Please design the outer plate of a plug-in fan module. It closes the bay, lets the air out and guides the module along the bay's right-hand divider. Positions are across from the fan's axis (left positive, seen from outside) and up from the bay's floor.

- Fan: axis 21.2 up, duct 37.2 in diameter. Countersunk 4 mm screws, heads 6, at (-16, 5.2), (16, 5.2) and (-16, 37.2).
- Light guide, 3 mm: (16, 37.2).
- Handle, M3 screws: (23.2, 7.1) and (23.2, 34.1).
- Locating pegs, 2 mm, 0.5 high: (23.2, 20.6) and (-18.2, 32.2).
- Captive screw: ferrule shank 5.5, flared to 6.5 on the inner face, at (31, 5).
- Divider face at -23; chassis opening ends at 26.5; next module starts at 39. Bay height 41.65.

A 6 mm ball must not pass. The handle may be pulled with 100 N while the captive screw is tight. A rating label of 24 x 36 mm needs a place. We need 20,000 a year.

The plate has to stop on the chassis, so it runs to 36.5 mm, 10 mm past the opening's edge. At the divider it folds back into a side wall 31 mm long that guides the module. Height is 41.2 mm, which leaves 0.45 mm in the bay.

A forgotten captive screw puts the handle's pull into the sheet as bending, so I choose S355 steel, 1 mm thick. It is stamped in a progressive die and nickel-plated.

The 37 hexagonal vents are 5 mm across flats and 5.8 mm across corners, which keeps the ball out. Webs one sheet thick still pierce cleanly. The six outermost cells are cut short.

One peg gets a 2.1 mm round hole and the other a 2.6 mm slot, so that small errors in their spacing do no harm. The label sits in a panel sunk 0.2 mm into the side wall, where it does not rub on the divider.

The part in CadQuery (millimetres):

```python
"""Faceplate."""

from math import cos, hypot, radians, sin
import cadquery as cq

T = 1
PLATE_R = 0.8
CORNER_R = 0.5
HEIGHT = 41.2
PLATE_X, PLATE_EDGE, SIDE_Y, SIDE_END = -2 * T, 36.5, -23, 29
PANEL_X, PANEL_L, PANEL_H, PANEL_DEPTH = 13.7, 25, 37, 0.2
VENT_AF, VENT_PITCH, GRILLE_R = 5, 6, 18.5  # honeycomb grille, its outermost cells cut short
PEG_HOLE = 2.1
PEG_SLOT = 2.6
PEG_Y = -18.2
PEG_Z = 32.2
HANDLE_Y = 23.2
HANDLE_SPAN = 27
M3_CLEAR = 3.4
FAN_SCREW_HEAD = 6
FAN_SCREW_CLEAR = 4.6
LOCK_Y = 31
LOCK_Z = 5
LOCK_HOLE = 5.5
LOCK_SINK = 6.5
FAN = 40
FAN_PITCH = 32
FAN_Z = HEIGHT - FAN / 2
PIPE_WINDOW = 3.6
fan_holes = [(y * FAN_PITCH / 2, FAN_Z + z * FAN_PITCH / 2) for z in (-1, 1) for y in (-1, 1)]
*screw_holes, pipe_hole = fan_holes  # three screws hold the fan; its fourth hole takes the light pipe
handle_holes = [(HANDLE_Y, HEIGHT / 2 + s * HANDLE_SPAN / 2) for s in (-1, 1)]
lock_hole = (LOCK_Y, LOCK_Z)
pegs = [(HANDLE_Y, HEIGHT / 2), (PEG_Y, PEG_Z)]
honeycomb = {(i, j): (VENT_PITCH * j * sin(radians(60)), VENT_PITCH * (i + j / 2)) for i in range(-3, 4) for j in range(-3, 4)}
vents = {cell: (y, FAN_Z + z) for cell, (y, z) in honeycomb.items() if hypot(y, z) < GRILLE_R}

plate = (
    cq.Workplane("XY")
    .moveTo(PLATE_X, PLATE_EDGE)
    .lineTo(PLATE_X, SIDE_Y + T + PLATE_R)
    .tangentArcPoint((T + PLATE_R, -T - PLATE_R))
    .lineTo(SIDE_END, SIDE_Y)
    .lineTo(SIDE_END, SIDE_Y + T)
    .lineTo(PLATE_X + T + PLATE_R, SIDE_Y + T)
    .tangentArcPoint((-PLATE_R, PLATE_R))
    .lineTo(PLATE_X + T, PLATE_EDGE)
    .close()
    .extrude(HEIGHT)
    .edges("(|X and >Y) or (|Y and >X)")
    .fillet(CORNER_R)
)

# Sunk panel for the rating label
panel_outline = (
    cq.Sketch()
    .rect(PANEL_H + 2 * PANEL_DEPTH, PANEL_L + 2 * PANEL_DEPTH)
    .vertices()
    .fillet(CORNER_R)
    .reset()
)
panel = (
    cq.Workplane("ZX", origin=(PANEL_X, SIDE_Y, HEIGHT / 2))
    .placeSketch(panel_outline)
    .extrude(PANEL_DEPTH, taper=45)
)
plate = plate.union(panel.translate((0, T, 0))).cut(panel)

grille = (
    cq.Workplane("YZ", origin=(PLATE_X, 0, 0))
    .pushPoints(list(vents.values()))
    .polygon(6, VENT_AF / cos(radians(30)))
    .extrude(T)
    .intersect(
        cq.Workplane("YZ", origin=(PLATE_X, 0, FAN_Z))
        .polygon(6, 2 * GRILLE_R / cos(radians(30)))
        .extrude(T)
    )
)
plate = (
    plate.cut(grille)
    .copyWorkplane(cq.Workplane("YZ", origin=(PLATE_X, 0, 0)))
    .pushPoints([pipe_hole])
    .circle(PIPE_WINDOW / 2)
    .pushPoints(handle_holes)
    .circle(M3_CLEAR / 2)
    .pushPoints([pegs[0]])
    .circle(PEG_HOLE / 2)
    .pushPoints([pegs[1]])
    .slot2D(PEG_SLOT, PEG_HOLE)
    .cutBlind(T)
)
plate = (
    plate.copyWorkplane(cq.Workplane("ZY", origin=(PLATE_X, 0, 0)))
    .pushPoints([(z, y) for y, z in screw_holes])
    .cskHole(FAN_SCREW_CLEAR, FAN_SCREW_HEAD, 90)
)
plate = (
    plate.copyWorkplane(cq.Workplane("YZ", origin=(PLATE_X + T, 0, 0)))
    .pushPoints([lock_hole])
    .cskHole(LOCK_HOLE, LOCK_SINK, 90)
)

result = plate
```
